Two circuit boards are stacked in a small robot car, and this part carries the upper one clear of the lower. Coordinates are the upper board's own, in mm from its corner; it measures 68.6 x 53.3.

Below, four M3-tapped hexagon standoffs, 5.5 across flats, rise 10 mm from the lower board at (14.4, 13.8), (38.2, 16.7), (34.5, 47.5) and (10.7, 44.6). Parts on the lower board are 11 mm tall. One is a power jack, whose plug, 10.4 mm across, reaches 11.7 mm up and runs out under the upper board from x = 59, near y = 34. A switch and a plug header stand up beyond y = 57 and must stay reachable.

The upper board rests on four foam pads, 12 mm square and 2 mm thick, centred at (23.5, 13), (21, 40), (36, 29) and (52, 41). Its solder tails stick out 1.6 mm below it. Pupils push plugs into its sockets, out to x = 63.5, with about 10 N. The part must unscrew from above. Ten a year, indoors.

The standoffs are 1 mm shorter than the parts around them, so a flat plate would foul. I sinter a 4.5 mm PA12 sheet with four bosses, lying flat. Each boss seats 2.5 mm below the sheet, which puts the sheet 12.5 mm above the lower board, 1.5 mm clear of its parts and 0.8 mm clear of the plug.

The bosses are 9 mm across and reach another 1.5 mm down, round the standoffs, with a 6.6 mm bore over corners of 6.35 mm. So the sheet finds its place before any screw is in. Recesses 5.6 mm deep sink the M3 heads below the surface, away from the solder tails.

The outline stops at y = 52.5, so the switch and header are free. One corner is cut out.

A 10 N push at the outermost socket acts 29 mm beyond the standoffs. If half the sheet's width takes it, 290 N mm on 25 x 4.5 mm gives 3.4 MPa, which PA12 bears.

Stiffness sets the thickness. A 1.5 mm sheet would bear the push too, at 31 MPa, but it would be too limp. The sheet also bends between the standoffs, over the 24 mm back to the next pair, and so tilts at the outer ones. At PA12's 1,700 MPa a 1.5 mm strip would sag 10 x 29² x (29 + 24) / (3 x 1,700 x 7.0) = 12 mm, and only 0.8 mm is free above the plug. The taped board stiffens it, but I don't count on foam. At 4.5 mm the strip is 27 times as stiff and sags 0.5 mm, which keeps it off the plug. The added 3 mm lies on top, so it raises the upper board and leaves the gaps below as they are.

CAD program (FreeCAD, mm):

```python
"""White sheet, in the upper board's x and y; z = 0 is the sheet's underside.

DRIVER_HOLES gives the standoffs from the lower board's middle, and UNO is the upper board's place there.
"""

import FreeCAD as App
import Part
from FreeCAD import Vector

M3_CLEAR = 3.4
LEAD_IN = 0.3
DRIVER_HOLES = [(x, y) for x in (-22, 9) for y in (-6, 18)]
UNO_MIDDLE = (33, 26.65)
CONTROLLER_AT = (-11.5, -2)
CONTROLLER_SKEW = 7
UNO = App.Placement(
    Vector(*CONTROLLER_AT, 0), App.Rotation(Vector(0, 0, 1), -90 - CONTROLLER_SKEW)
) * App.Placement(Vector(-UNO_MIDDLE[0], -UNO_MIDDLE[1], 0), App.Rotation())
SHEET_T = 4.5  # sags 0.5 when a plug is pushed into the outermost socket
SHEET_OUTLINE = [(5, 2), (55, 2), (55, 26), (67, 26), (67, 52.5), (5, 52.5)]
SHEET_CORNER = 1
SEAT_D, SEAT_H = 9, 2.5  # four bosses, which lie on the standoffs
SKIRT_BORE, SKIRT_H = 6.6, 1.5  # they reach down round the standoffs' corners
RECESS_D, RECESS_DEEP = 6.2, 5.6  # for the screws' heads

outline = Part.makePolygon([Vector(x, y, 0) for x, y in SHEET_OUTLINE + SHEET_OUTLINE[:1]])
sheet = Part.Face(outline).extrude(Vector(0, 0, SHEET_T))
corners = [e for e in sheet.Edges if abs(e.CenterOfMass.z - SHEET_T / 2) < 1e-6]
sheet = sheet.makeFillet(SHEET_CORNER, corners)

places = [UNO.inverse().multVec(Vector(x, y, 0)) for x, y in DRIVER_HOLES]
bottom = Vector(0, 0, -SEAT_H - SKIRT_H)
sheet = sheet.fuse([Part.makeCylinder(SEAT_D / 2, SEAT_H + SKIRT_H, p + bottom) for p in places])
sheet = sheet.removeSplitter()

for p in places:
    sheet = sheet.cut(Part.makeCylinder(SKIRT_BORE / 2, SKIRT_H, p + bottom))
    # the 90 degree lead-in runs on to its point, so it also chamfers the screw's hole
    sink_r = SKIRT_BORE / 2 + LEAD_IN
    sheet = sheet.cut(Part.makeCone(sink_r, 0, sink_r, p + bottom))
    sheet = sheet.cut(Part.makeCylinder(M3_CLEAR / 2, SHEET_T + SEAT_H, p + Vector(0, 0, -SEAT_H)))
    sheet = sheet.cut(Part.makeCylinder(RECESS_D / 2, RECESS_DEEP, p + Vector(0, 0, SHEET_T - RECESS_DEEP)))

result = sheet.removeSplitter()
Part.show(result)
```
